From the desk, without bending to the magnifier, an operator should see roughly where a sliding head stands along its scale. This part is the marker. It fixes to the front of an aluminium stand, on a face 24 mm wide and 32 mm high, with two M4 threads 6 mm either side of the middle and 7 mm above the face's lower edge, which is the datum. The scale's bar passes 19 mm in front of that face, and its top is 12 mm above the datum. A rod crosses overhead, 45 mm above the datum. The scale has marks every 5 mm, and the marker's ends should fall on whole steps from the middle. No load. Two a year.

To be seen over the bar, the marker has to rise behind it. I make it 32 mm high, level with the stand, so 20 mm shows above the scale and the rod overhead stays clear. It is 50 mm wide. Each end is then 25 mm, or five marks, from the middle, and the eye can take either edge.

The depth is 16 mm, which leaves 3 mm to the scale's bar as the marker moves along it. The screw heads may not use up that gap, so they sink into 8 mm deep counterbores, and 8 mm of metal stays under them.

Bare aluminium is bright against dark surroundings and needs no paint. The block is milled from bar, with both holes made from the front.

CAD program (build123d, mm):

```python
"""Index block. The stand's face lies at y = -168 and its lower edge, the datum, at z = 45; x = 0 is the middle and the front looks to -Y."""

from build123d import *

CENTRE = [(0, 0)]
CUT = Mode.SUBTRACT
HANGING = (Align.CENTER, Align.CENTER, Align.MAX)
CLEARANCE = {3: 3.4, 4: 4.5, 5: 5.5, 6: 6.6, 8: 9, 10: 11}  # ISO 273
COUNTERBORE = {3: 6.5, 4: 8, 5: 10, 6: 11, 8: 15}
M4_GRIP = 8


def about(middle, size):
    return middle - size / 2, middle + size / 2


def size(span):
    return span[1] - span[0]


def grid(us, vs):
    return [(u, v) for u in us for v in vs]


def facing(points, way, across):
    return [Plane(point, x_dir=across, z_dir=way).location for point in points]


def front(y, points=CENTRE):
    return facing([(x, y, z) for x, z in points], (0, -1, 0), (1, 0, 0))


INDEX_BLOCK = (about(0, 50), (-184, -168), (45, 77))
INDEX_SCREWS = grid(about(0, 12), [52])


def block(xs, ys, zs, mode=Mode.ADD):
    with Locations((xs[0], ys[0], zs[0])):
        Box(size(xs), size(ys), size(zs), align=Align.MIN, mode=mode)


def bored(places, d, depth, lead_in=0):
    with Locations(*places):
        Cylinder(d / 2, depth, align=HANGING, mode=CUT)
        if lead_in:
            Cone(d / 2, d / 2 + lead_in, lead_in, align=HANGING, mode=CUT)


def counterbored(places, d, thickness, grip):
    bored(places, CLEARANCE[d], thickness)
    bored(places, COUNTERBORE[d], thickness - grip)


with BuildPart() as index_block:
    block(*INDEX_BLOCK)
    counterbored(front(INDEX_BLOCK[1][0], INDEX_SCREWS), 4, size(INDEX_BLOCK[1]), M4_GRIP)

result = index_block.part
```
